This is the axle on which a monitor arm's screen plate turns, and it also holds the plate's friction springs compressed for good. From the front face of a 3.04 mm steel yoke with a 6.1 mm hole, the stack on it is: a friction disc 2.5 mm thick with an 8.3 mm bore, the plate, 2.28 mm thick with an 8.2 mm hole, and two disc springs of 8.2 mm bore, which must be held at 2.5 mm together to give 1 kN. The screen's back is 9.78 mm from the yoke and must not be touched. Behind the yoke there is 6 mm of room once the part is fixed. The screen weighs 88 N, with its centre of mass 40 mm from the yoke. It has to be fixed to the yoke for life without setting by the fitter; 200,000 a year.

The spring force depends on one length, so I build that length into the part. A shouldered rivet does it: the shoulder seats on the yoke, and the head sits 2.5 + 2.28 + 2.5 = 7.28 mm in front. Nobody has to adjust anything.

It is cold headed from C10C steel, which is soft enough to be set afterwards, and zinc plated. The journal is 8 mm in diameter. The head, 15 mm across, covers the springs' inner edge; it is 2.2 mm high and so stays 0.3 mm below the screen's back.

A 6 mm tail goes through the yoke and is upset behind it to 9 mm across and 2.2 mm high, well inside the room there. At 1 kN the tail sees 35 MPa. The screen's moment is 88 × 40 = 3.5 N m, while 1 kN at the friction disc's 11.5 mm edge resists 11.5 N m, so the plate stays seated.

CAD program (FreeCAD, mm):

```python
"""Plate rivet."""

import FreeCAD as App
import Part
from FreeCAD import Vector

HEAD_SPRING = (20, 8.2, 1, 1.25)
YOKE_T = 3.04
PLATE_T = 2.28
SPACER_T = 2.5
RIVET_D, RIVET_HEAD, RIVET_TAIL, RIVET_SET = 8, (15, 2.2), 6, (9, 2.2)


def rivet_profile(staked=True):
    """The origin is the shoulder that seats on the yoke."""
    grip, (d, h), (set_d, set_h), r = SPACER_T + PLATE_T + 2 * HEAD_SPRING[3], RIVET_HEAD, RIVET_SET, RIVET_TAIL / 2
    if staked:
        tail = [(0, -YOKE_T - set_h), (set_d / 2, -YOKE_T - set_h), (set_d / 2, -YOKE_T), (r, -YOKE_T)]
    else:
        end = -YOKE_T - set_h * (set_d / RIVET_TAIL) ** 2
        tail = [(0, end), (r, end)]
    return [*tail, (r, 0), (RIVET_D / 2, 0), (RIVET_D / 2, grip), (d / 2, grip), (d / 2, grip + h), (0, grip + h)]


staked = True

points = [Vector(x, 0, z) for x, z in rivet_profile(staked)]
profile = Part.Face(Part.makePolygon(points + points[:1]))
rivet = profile.revolve(Vector(0, 0, 0), Vector(0, 0, 1), 360)
top = max(rivet.Faces, key=lambda f: f.CenterOfMass.z)
rivet = rivet.makeFillet(0.8, top.Edges)

result = rivet
Part.show(result)
```
